A cross wall inside a welded, leaning box column that carries two robot arms.

- It keeps the column's four 6 mm walls from folding in under 2,000 N m of bending.
- Heights are from the floor; x is from the centre of the column's foot. The cross wall's underside lies level at 300 mm.
- Inside width: y = ±94 mm.
- Inner front face: x = −172.4 mm at 300 mm height, moving 87 mm toward −x per 365 mm of rise.
- Inner back face: x = 19.7 mm at 300 mm height, moving 295 mm toward −x per 565 mm of rise.
- The column is welded shut and then stoved, so air must pass between its chambers.
- 20 a year.

A flat plate across the box supports all four walls. It is welded to the front and to one side; the other two walls close the box later and bear on its edges. I laser cut it from 6 mm S235, the same as the walls, so both sides of each weld heat alike.

The edges are cut square although front and back lean, so each end is set by its tighter corner. At the front that is the lower edge, x = −172.4 mm. At the back it is the upper edge, 6 mm higher, where the wall has moved to x = 16.5 mm. The plate is therefore 188.9 mm long and 188 mm wide. The wedge left at the other corners is 1.4 mm at the front, which a weld can bridge, and 3.1 mm at the back, where there is no weld; bevelling the edges would add work for nothing.

A 60 mm hole in the middle lets hot air out of the chamber below. It leaves about 64 mm of plate on every side.

The part in build123d (millimetres):

```python
"""Column stiffener lower. Drawn with its underside at z = 0, which lies 300 mm above the floor; x is as in the column."""

from math import hypot
from build123d import *

FOOT_T = 25
PLATE_T = 6
COLUMN_W = 200
PAD_AT = (-440, 245, 900)
HEAD_ROOM, HEAD_FLOOR, HEAD_TOP = 124, 838, 934
HEAD_BACK = PAD_AT[0] + HEAD_ROOM / 2 + PLATE_T
COLUMN_BACK = [(170, FOOT_T), (-125, 590), (-280, 795), (-322, HEAD_TOP), (HEAD_BACK, HEAD_TOP)]
COLUMN_FRONT = [(-113, FOOT_T), (-200, 390), (-275, 570), (-494, HEAD_FLOOR)]
STIFFENER_Z = (300, 500)


def outline(corners, holes=()):
    """A sketch through (x, y) or (x, y, radius) corners, less (x, y, diameter) holes."""
    with BuildSketch() as sketch:
        points = [c[:2] for c in corners]
        turn = sum(a[0] * b[1] - a[1] * b[0] for a, b in zip(points, points[1:] + points[:1]))
        Polygon(*(points if turn > 0 else points[::-1]), align=None)
        for x, y, radius in (c for c in corners if len(c) == 3):
            fillet(sketch.vertices().sort_by_distance((x, y, 0))[0], radius)
        for x, y, d in holes:
            with Locations((x, y)):
                Circle(d / 2, mode=Mode.SUBTRACT)
    return sketch.sketch


def both_sides(half):
    """Corners of one half, completed across the x axis."""
    return [*half, *[(c[0], -c[1], *c[2:]) for c in half[::-1] if c[1]]]


def column_x(face, z, inward=0):
    """Where a face of the column, or the inside of its plate, lies at a height."""
    (x0, z0), (x1, z1) = next(pair for pair in zip(face, face[1:]) if pair[1][1] >= z)
    return x0 + (x1 - x0) * (z - z0) / (z1 - z0) + inward * PLATE_T * hypot(x1 - x0, z1 - z0) / (z1 - z0)


def stiffener_sketch(z):
    y = COLUMN_W / 2 - PLATE_T
    front, back = column_x(COLUMN_FRONT, z, 1), column_x(COLUMN_BACK, z + PLATE_T, -1)
    return outline(both_sides([(front, y), (back, y)]), [((front + back) / 2, 0, 60)])


z = STIFFENER_Z[0]
sketch = stiffener_sketch(z)
thickness = PLATE_T

with BuildPart() as part:
    extrude(sketch, thickness, dir=(0, 0, 1))

result = part.part
```
